One rail guides the gantry of our air bearing stage, and carries a motor track. Measure from its guide face, the granite, and the first of seven M10 threads in the granite. These are 134 mm apart, 25 mm behind the guide face; the slab ends at 80 mm.

- **Guide shoe:** floats 10 µm off the face, 2 to 60 mm high, from 10 to 794 mm along. Its two magnets pull at the rail with about 490 N each.
- **Encoder tape:** on the same face, centred 73 mm up.
- **Track:** 50 mm wide, 768 long, underside 96 mm high, flush with the guide face, centred at 399 mm. It needs 25 M3 threads, 30 mm apart and 46.5 behind the face, and two 4 mm dowels, 690 apart and 46.75 behind.
- **Stop arms:** tenons 16 wide, 28 high and 40 long enter the face at 0 and 804 mm, centred 51 mm up. Each takes 5.2 kN along the rail, 47 mm out.

Cleanroom, 20 ±1 °C; 40 a year.

The shoe's magnets need iron to pull at, which rules out aluminium and stone. I take C45 steel, milled and stress-relieved before the guide face is ground, because a bow that appeared later would use up the 10 µm film. Nickel plating keeps rust off.

The bar is 50 × 96 mm and 840 mm long. Its width supports the whole track, and leaves 9.5 mm of steel behind the stop arms' mortises, which are 40.5 mm deep.

A stop's blow puts 5.2 kN × 47 mm = 244 N·m on the rail at its face. The mortises, 0.1 mm larger than the tenons, take that on their flanks. Each is centred on an end bolt, so the bolt passes through the tenon and locks it in.

The M10 heads are 10 mm high and lie in counterbores 11 mm deep, clear of the track. As the rail weighs about 31 kg, its top has two M8 threads for lifting eyes, which the track covers later.

CAD program (CadQuery, mm):

```python
"""Guide rail. The origin is on the granite, 25 mm behind the guide face and 495 mm along from the first M10 thread. The guide face looks toward +x, and the other threads follow toward +y."""

import cadquery as cq

PITCH = {3: 0.5, 8: 1.25}
CLEARANCE = {10: 11}
COUNTERBORE = {10: 18}
DOWEL_D = 4
DOWEL_L = 12
RAIL_W = 50
RAIL_H = 96
RAIL_FRONT = -510
RAIL_BEVEL = 0.5
RAIL_CORNER = 1.5
RAIL_REAR = 330
RAIL_BOLTS = [-495 + 134 * k for k in range(7)]
RAIL_BOLT_SUNK = 11
RAIL_EYES = (-320, 150)  # M8 for lifting eyes, under the track
STOP_Y = (RAIL_BOLTS[0], RAIL_BOLTS[-1])  # front and rear
STOP_H = 51
STOP_W = 28
STOP_T = 16
TENON_L, TENON_R, TENON_PLAY = 40, 7.5, 0.1  # a rail bolt passes through each tenon
MORTISE_DEPTH = TENON_L + 0.5
YOKE_W = 50
YOKE_DEPTH = 43.5
YOKE_SCREW_X = 46.5
YOKE_THREAD = 7
YOKE_DOWEL_X = (YOKE_DEPTH + YOKE_W) / 2
GANTRY_YOKE_SCREWS = [30 * k for k in range(-12, 13)]
GANTRY_YOKE_DOWELS = (-345, 345)
GANTRY_TRACK_Y = -96


def tapped(body, points, size, depth):
    """The core hole goes three pitches past the thread."""
    return (
        body.workplaneFromTagged("top")
        .pushPoints(points)
        .cboreHole(size - PITCH[size], size, depth, depth + 3 * PITCH[size])
    )


inner = RAIL_W / 2

bar = (
    cq.Workplane("XY", origin=(0, RAIL_FRONT, 0))
    .box(RAIL_W, RAIL_REAR - RAIL_FRONT, RAIL_H, centered=(True, False, False))
    .edges("|Z")
    .chamfer(RAIL_CORNER)
    .faces(">Z")
    .edges()
    .chamfer(RAIL_BEVEL)
    .faces(">Z")
    .workplane(origin=(0, 0, RAIL_H))
    .tag("top")
    .pushPoints([(0, y) for y in RAIL_BOLTS])
    .cboreHole(CLEARANCE[10], COUNTERBORE[10], RAIL_BOLT_SUNK)
)
bar = tapped(bar, [(0, y) for y in RAIL_EYES], 8, 16)
bar = tapped(bar, [(inner - YOKE_SCREW_X, GANTRY_TRACK_Y + y) for y in GANTRY_YOKE_SCREWS], 3, YOKE_THREAD)
bar = (
    bar.workplaneFromTagged("top")
    .pushPoints([(inner - YOKE_DOWEL_X, GANTRY_TRACK_Y + y) for y in GANTRY_YOKE_DOWELS])
    .hole(DOWEL_D, DOWEL_L / 2)
)

# mortises of the stop arms
mortises = (
    cq.Workplane("YZ", origin=(inner, 0, 0))
    .pushPoints([(y, STOP_H) for y in STOP_Y])
    .rect(STOP_T + TENON_PLAY, STOP_W + TENON_PLAY)
    .extrude(-MORTISE_DEPTH)
    .edges("|X")
    .fillet(TENON_R)
)

result = bar.cut(mortises)
```
